Two side rails carry a short belt conveyor; please make them one part. They stand 130 mm apart. Datum is the rail's middle, x along the belt.

- Slide bed, between the rails: M4 cap screws from outside at x = ±107 and ±184, mid-height. Heads must not stick out.
- Roller end plates, on the outer face: M4 at x = ±206 and ±228, 11 mm above and below mid-height.
- Guide strip on top: M4 at x = 0 and ±190.
- Two stands below: M5 at x = 0 and at 150 toward the drive end.

The tail roller's axis is 261 mm out from the middle stand, and somebody may lean there with 200 N. Height up to 65 mm. Indoor use, 80 a year.

A straight bar with holes from three sides suits aluminium profile, sawn, drilled and tapped. The section is 12 × 56 mm and the length 470 mm, just past the end plates' last screws.

A groove 9 mm wide and 4 mm deep runs along the outer face. An M4 cap head is 7 mm across and 4 mm high, so the bed's screws sink in flush without counterbores. The end plates' threads lie above and below the groove, in full thickness.

One rail is the other turned round, which would put the second stand at the wrong end. I therefore tap three M5 holes below, at 0 and ±150 mm, and use two.

If one rail took the whole 200 N, it would bend with 52 N m at the middle stand. Counting only the 7 mm left beside the M5 hole, that is 14 MPa, and the rail's bending lowers the tail by about 0.15 mm.

The model, in OpenSCAD:

```openscad
// Conveyor rail. Along x; its grooved face looks to -y.

$fn = 96;
eps = 0.01;

TAIL_X = -582;
DRIVE_X = -60;
BELT_MID = (TAIL_X + DRIVE_X) / 2;
RAIL_L = 470;
RAIL_H = 56;
RAIL_T = 12;
GROOVE = [9, 4];
END_SCREWS = [for (x = [33, 55], z = [-11, 11]) [x, z]];
BED_SCREW_X = [-184, -107, 107, 184];
GUIDE_SCREW_X = [-190, 0, 190];
STAND_X = [0, 150];
PITCH = [[4, 0.7], [5, 0.8]];
CLEAR_4 = 4.5;
UP = [0, 0, 0];
DOWN = [180, 0, 0];
BACK = [-90, 0, 0];
FORE = [90, 0, 0];
BOTH = [-1, 1];


// Holes; each point is a mouth, and way turns +z to point out of it.
module bored(points, way) {
    for (p = points)
        translate(p) rotate(way) children();
}

// A hole right through a thickness of depth.
module drilled(points, way, diameter, depth) {
    bored(points, way)
        translate([0, 0, -depth - eps])
            cylinder(d = diameter, h = depth + 2 * eps);
}

// A blind thread, with the tap drill running on three pitches below it.
module tapped(points, way, size, depth) {
    pitch = lookup(size, PITCH);
    core = round((size - pitch + 0.01) * 10) / 10;
    deep = depth + 3 * pitch;
    bored(points, way)
        rotate_extrude()
            polygon([
                [0, eps], [size / 2, eps], [size / 2, -depth],
                [core / 2, -depth], [core / 2, -deep],
                [0, -deep - 0.18 * core]
            ]);
}


RAIL_END_SCREWS = [for (s = BOTH, p = END_SCREWS) [s * (BELT_MID - TAIL_X - p[0]), p[1]]];
RAIL_SECTION = [
    [-RAIL_T / 2, -RAIL_H / 2],
    [RAIL_T / 2, -RAIL_H / 2],
    [RAIL_T / 2, RAIL_H / 2],
    [-RAIL_T / 2, RAIL_H / 2],
    [-RAIL_T / 2, GROOVE[0] / 2],
    [GROOVE[1] - RAIL_T / 2, GROOVE[0] / 2],
    [GROOVE[1] - RAIL_T / 2, -GROOVE[0] / 2],
    [-RAIL_T / 2, -GROOVE[0] / 2]
];

difference() {
    translate([-RAIL_L / 2, 0, 0])
        rotate([90, 0, 90])
            linear_extrude(height = RAIL_L)
                polygon(RAIL_SECTION);

    drilled([for (p = RAIL_END_SCREWS) [p[0], -RAIL_T / 2, p[1]]], FORE, 4, RAIL_T);
    drilled([for (x = BED_SCREW_X) [x, RAIL_T / 2, 0]], BACK, CLEAR_4, RAIL_T);
    tapped([for (x = GUIDE_SCREW_X) [x, 0, RAIL_H / 2]], UP, 4, 12);
    tapped([for (x = [-STAND_X[1], STAND_X[0], STAND_X[1]]) [x, 0, -RAIL_H / 2]], DOWN, 5, 12);
}
```
